The base carries a 26 kg vacuum pump and houses its electronics.

Datum: x from the pump's rear end, y from its middle, z from the base's underside.
- Pump foot at z 70, x 60 to 285, 126 mm wide; M6 threads at x 84 and 204, y ±54.5.
- The pump body flares to radius 115 about an axis at z 150, from x 283 on.
- Inside: power supply 127 × 76 × 48 and board 100 × 90, on M3 screws; the board's transistors need a heat path.
- Near side: connector plate 196 × 56, centred at x 156, z 35, six M4 screws.
- Cooling air enters at the front, x 307, from a duct 135 mm wide, and must leave.
- More air blows down from slots under the flare, x 268 to 278. The pump's foot is hollow, open below, and has an air outlet at its rear.
- The motor's leads come down at x 144, y -33.5, through a 12 mm hole. Two M4 earth screws sit inside.
- Held down by four M8 bolts; otherwise on rubber feet.
- A steel plate, 1.5 mm thick, closes the underside from z 6 to 7.5; the supply's fan draws room air through it. M4 screws hold plate and feet at x 54, y ±50 and x 292, y ±78.
- At most 360 × 215 mm.
- Tool: four side slides at most.
- 3,000 a year.

A box with bosses, vents and windows at 3,000 a year is a die casting: A380, with 3.5 mm walls, 4.5 to 6 mm in the raised flanks, and drafted throughout. Straight walls would drag on the tool in the hole for the motor's leads and in the recess for the connector plate, so both widen toward the outside with 2° of draft. If the arched top of the front opening followed the saddle, it would drop 0.6° toward the outside, against its slide; it rises by 2° instead. The openings that need a slide lie only on the two flanks and the front, so three slides form them.

The box is 260 × 190 × 70 mm. Its top takes the pump's foot on four screws from inside, and a saddle is cut out 1.5 to 2 mm clear of the flare. Two rails, 325 mm long, run past the box and end in open slots, 9 mm wide for M8.

Board and supply hang from ceiling bosses that end at z 56, so they are wired from below. A block of the ceiling comes down to 1.7 mm from the board, where a thermal pad carries the transistors' heat into the casting.

Air enters through a 128 mm opening at the front, and from the slots under the flare through a window in the saddle. Some leaves by the same window into the pump's hollow foot, the rest by slots 41 × 6 mm in groups of three, one group on the near flank and four on the far one, where the supply sits.

The model, in FreeCAD:

```python
"""Base."""

from math import radians, tan

import FreeCAD as App
import Part
from FreeCAD import Vector

PITCHES = {3: 0.5, 4: 0.7, 5: 0.8, 6: 1, 8: 1.25, 24: 1.5, 58: 1.5}
BASE_Z, BASE_H, PEDESTAL_H = 2, 70, 80
AXIS = BASE_Z + BASE_H + PEDESTAL_H
FLARE_X = 218
RIM_X = 283
FACE = 307
BODY_R = 70.5
RIM_R = 115
BASE_SCREWS = [(x, y) for x in (84, 204) for y in (-54.5, 54.5)]
LEAD_HOLE, LEAD_HOLE_D = (144, -33.5), 12
BASE_X, BASE_L, BASE_W, BASE_WALL = 47, 260, 190, 3.5
RAIL_X, RAIL_L, RAIL_W, RAIL_H, RAIL_Y, LUG_SLOT_W, LUG_SLOT_L = 20, 325, 32, 19, 78, 9, 18  # slots take M8
FLANK_Y, FLANK_R = 96, 10
VENT_X, VENT_ZS, VENT_L, VENT_W = 277, (26.5, 40.5, 54.5), 41, 6
SUPPLY_VENT_XS = (85, 135, 185)  # on the far side
PANEL = (156, 35)
PANEL_Y = -94
PANEL_L = 196
PANEL_H = 56
PANEL_R = 26
PANEL_SCREWS = [(x, z) for x in (-68, 0, 68) for z in (-21.5, 21.5)]
FEET, BOTTOM_T = [(x, way * y) for x, y in ((54, 50), (292, 78)) for way in (-1, 1)], 1.5
FOOT_H = 8
BOTTOM_Z = FOOT_H - BASE_Z
SKIRT_NOTCHES = [((BASE_X, 0), (20, 2 * RAIL_Y - RAIL_W - 1)), ((170, BASE_W / 2), (220, 20))]  # the power supply breathes through them
DUCT_W, DUCT_Z = 128, 24
EARTHS = [(66, -54), (244, -58)]
BOARD = (142, -16)
BOARD_Z = 56
BOARD_L = 90
BOARD_W = 100
BOARD_HOLES = [(x, y) for x in (5, BOARD_L - 5) for y in (5, BOARD_W - 5)]
SUPPLY = (98, 24.5)
SUPPLY_HOLES = [(x, y) for x in (-32.4, 32.4) for y in (-57.8, 57.8)]  # 3 x 5 inch power supply
CEILING_SCREWS = [(at[0] + x, at[1] + y) for at, places in ((BOARD, BOARD_HOLES), (SUPPLY, SUPPLY_HOLES)) for x, y in places]
HEAT_PAD, HEAT_PAD_SIZE, HEAT_GAP = (190, 14), (58, 24, 2), 1.7  # squeezed 15%


def shift(x, y, z=0):
    return App.Placement(Vector(x, y, z), App.Rotation())


def frame(origin, x_dir, z_dir):
    """A plane with its own x direction and normal."""
    x_dir, z_dir = Vector(*x_dir), Vector(*z_dir)
    return App.Placement(Vector(*origin), App.Rotation(x_dir, z_dir.cross(x_dir), z_dir, "ZXY"))


def posts(plane, places, d, height, taper=0):
    """Round bosses that rise from the plane."""
    solids = []
    for x, y in places:
        if taper:
            post = Part.makeCone(d / 2, d / 2 - height * tan(radians(taper)), height)
        else:
            post = Part.makeCylinder(d / 2, height)
        post.Placement = plane * shift(x, y)
        solids.append(post)
    return solids


def holes(plane, places, d, depth):
    """Holes sunk into the face that the plane lies on."""
    return posts(plane * shift(0, 0, -depth), places, d, depth)


def tapped(plane, places, m, depth):
    return holes(plane, places, m, depth) + holes(plane, places, m - PITCHES[m], depth + 2 * PITCHES[m])


def outline(corners, inset, z):
    """A wire around counterclockwise corners (x, y, radius), moved in by the inset."""
    points = [Vector(x, y, z) for x, y, _ in corners]
    arcs = []
    for i, (_, _, r) in enumerate(corners):
        at = points[i]
        before = (at - points[i - 1]).normalize()
        after = (points[(i + 1) % len(points)] - at).normalize()
        sine = before.cross(after).z
        turn = 1 if sine > 0 else -1
        inward = (after - before) * (1 / abs(sine))  # towards the centre of the arc
        radius = r - turn * inset if r else 0
        corner = at + inward * (turn * inset)
        reach = radius * abs(sine) / (1 + before.dot(after))
        start, end = corner - before * reach, corner + after * reach
        middle = corner + inward * (radius - radius / inward.Length)
        if arcs and (start - arcs[-1][2]).Length < 1e-6:  # two corners make one round end
            arcs[-1] = (arcs[-1][0], start, end)
        else:
            arcs.append((start, middle, end))
    edges = []
    for i, (start, middle, end) in enumerate(arcs):
        edges.append(Part.LineSegment(arcs[i - 1][2], start).toShape())
        if (end - start).Length > 1e-6:
            edges.append(Part.Arc(start, middle, end).toShape())
    return Part.Wire(edges)


def drafted(plane, corners, height, taper):
    """A prism with walls that lean in."""
    lean = height * tan(radians(taper))
    prism = Part.makeLoft([outline(corners, 0, 0), outline(corners, lean, height)], True, True)
    prism.Placement = plane
    return prism


def pad(plane, at, size, radius, height, taper=0):
    """A block with round corners that rises from the plane."""
    x, y = size[0] / 2, size[1] / 2
    corners = [(at[0] + i * x, at[1] + j * y, radius) for i, j in ((1, -1), (1, 1), (-1, 1), (-1, -1))]
    return drafted(plane, corners, height, taper)


def top(z):
    return shift(0, 0, z)


def under(z):
    """A face that looks down; its y runs the other way."""
    return frame((0, 0, z), (1, 0, 0), (0, 0, -1))


def base_body(inset):
    """The box of the base, so much inside its skin."""
    size = (BASE_L - 2 * inset, BASE_W - 2 * inset)
    body = pad(top(0), (BASE_X + BASE_L / 2, 0), size, 0, BASE_H - inset, 1.2 if inset else 1)
    ends = [e for e in body.Edges if abs(e.CenterOfMass.y) < 1 and e.CenterOfMass.z > 1]
    body = body.makeFillet(12 - inset, ends)
    return body.makeFillet(5 - inset, [e for e in body.Edges if abs(e.CenterOfMass.y) > 1 and e.CenterOfMass.z > 1])


def saddle(inset):
    """Clears the flare of the housing."""
    z = AXIS - BASE_Z
    section = [(FLARE_X, 0), (FLARE_X, BODY_R + 2 + 1.2 * inset), (RIM_X - 1, RIM_R + 1.5 + inset), (FACE + 20, RIM_R + 2 + inset), (FACE + 20, 0)]
    face = Part.Face(Part.makePolygon([Vector(x, r, z) for x, r in section + section[:1]]))
    return face.revolve(Vector(0, 0, z), Vector(1, 0, 0), 360)


def rails(inset):
    """Outlines of two rails that end in slotted lugs, or of the hollows in the lugs."""
    middle = RAIL_X + RAIL_L / 2
    end, slot_end = RAIL_X + RAIL_L - inset, RAIL_X + RAIL_L - LUG_SLOT_L - inset
    w, s, r = RAIL_W / 2 - inset, LUG_SLOT_W / 2 + inset, 5 - inset
    outlines = []
    for y in (RAIL_Y, -RAIL_Y):
        right = [(end, y - w, r), (end, y - s, r), (slot_end, y - s, s), (slot_end, y + s, s), (end, y + s, r), (end, y + w, r)]
        left = [(2 * middle - a, 2 * y - b, c) for a, b, c in right]
        if inset:
            outlines.append(right + [(BASE_X + BASE_L, y + w, 0), (BASE_X + BASE_L, y - w, 0)])
            outlines.append(left + [(BASE_X, y - w, 0), (BASE_X, y + w, 0)])
        else:
            outlines.append(right + left)
    return outlines


PANEL_PLANE = frame((PANEL[0], PANEL_Y, PANEL[1]), (1, 0, 0), (0, -1, 0))


def base_room():
    """The inside of the base, less the frame of the connector plate, a heat sink for the board, and bosses"""
    room = base_body(BASE_WALL)
    room = room.cut(saddle(BASE_WALL))
    room = room.cut(pad(under(BASE_H), (PANEL[0], -PANEL_Y), (PANEL_L, 12), 3, BASE_H - BOTTOM_Z - BOTTOM_T, 1.2))
    room = room.cut(pad(under(BASE_H), (HEAT_PAD[0], -HEAT_PAD[1]), [s + 4 for s in HEAT_PAD_SIZE[:2]], 6, BASE_H - BOARD_Z - HEAT_GAP, 5))
    room = room.cut(posts(top(BOTTOM_Z + BOTTOM_T), FEET, 8, BASE_H, -0.6))
    for x, y in FEET[2:]:
        room = room.cut(pad(top(BOTTOM_Z + BOTTOM_T), (x + 7, y), (14, 3), 1, BASE_H, -0.6))
    return room.cut(posts(top(BOARD_Z), EARTHS + CEILING_SCREWS, 8, BASE_H - BOARD_Z, -3))


def air_window():
    """Opens the saddle to the air slots under the pump's flare and to its hollow foot"""
    half = [(RIM_X - 48, 38), (RIM_X - 24, 58), (RIM_X - 3, 58)]
    corners = [(x, -y, 5) for x, y in half] + [(x, y, 5) for x, y in half[::-1]]
    return drafted(top(DUCT_Z), corners, BASE_H, -3)


def base_casting():
    middle, ceiling, sink = BASE_X + BASE_L / 2, BASE_H - BASE_WALL, BOARD_Z + HEAT_GAP
    hollows = [drafted(top(0), corners, RAIL_H - BASE_WALL, 2) for corners in rails(BASE_WALL)]
    casting = base_body(0)
    for corners in rails(0):
        casting = casting.fuse(drafted(top(0), corners, RAIL_H, 1.2).cut(hollows))
    for way in (-1, 1):  # raised flanks with round corners
        flank = frame((middle, way * (FLANK_Y - 3.5), BASE_H / 2 - 1), (1, 0, 0), (0, way, 0))
        casting = casting.fuse(pad(flank, (0, 0), (BASE_L - 8, BASE_H - 5), FLANK_R, 3.5, 6))
    casting = casting.removeSplitter()
    casting = casting.cut(saddle(0))
    casting = casting.cut(base_room())
    # opening for the air duct at the front
    front = frame((FACE - 6, 0, 0), (0, 1, 0), (1, 0, 0))
    duct = pad(front, (0, DUCT_Z + 20), (DUCT_W, 40), 8, 8, -3)
    arch = posts(front, [(0, AXIS - BASE_Z)], 2 * (RIM_R + 2 + BASE_WALL), 8, 2)  # narrows outward, so that the slide draws
    casting = casting.cut(duct.cut(arch))
    casting = casting.cut(pad(under(BASE_H), (HEAT_PAD[0], -HEAT_PAD[1]), [s - 3 for s in HEAT_PAD_SIZE[:2]], 3, ceiling - sink, 5))
    casting = casting.cut(posts(top(BASE_H - BASE_WALL), [LEAD_HOLE], LEAD_HOLE_D, BASE_WALL, -2))
    casting = casting.cut(air_window())
    for at, size in SKIRT_NOTCHES:
        casting = casting.cut(pad(top(0), at, size, 2, BOTTOM_Z, 4))
    # recess and window for the connector plate, and vents in groups of three
    casting = casting.cut(pad(PANEL_PLANE, (0, 0), (PANEL_L + 1, PANEL_H + 1), PANEL_R + 0.5, 3, -2))
    inward = frame(PANEL_PLANE.Base, (1, 0, 0), (0, 1, 0))
    window = pad(inward, (0, 0), (PANEL_L - 6, PANEL_H - 10), 20, 8, 3)
    casting = casting.cut(window.cut(posts(inward, PANEL_SCREWS, 10, 8, -3)))
    for way, xs in ((-1, [VENT_X]), (1, [VENT_X, *SUPPLY_VENT_XS])):
        side = frame((0, way * FLANK_Y, 0), (1, 0, 0), (0, -way, 0))
        casting = casting.cut([pad(side, (x, way * z), (VENT_L, VENT_W), VENT_W / 2, 7, 5) for x in xs for z in VENT_ZS])
    return casting


part = base_casting()
part = part.cut(holes(top(BASE_H), BASE_SCREWS, 6.6, BASE_WALL))
part = part.cut(holes(PANEL_PLANE, PANEL_SCREWS, 4, 8))
part = part.cut(tapped(under(BOTTOM_Z + BOTTOM_T), FEET, 4, 9))
part = part.cut(tapped(under(BOARD_Z), [(x, -y) for x, y in CEILING_SCREWS], 3, 8))
part = part.cut(tapped(under(BOARD_Z), [(x, -y) for x, y in EARTHS], 4, 9))

result = part.removeSplitter()
Part.show(result)
```
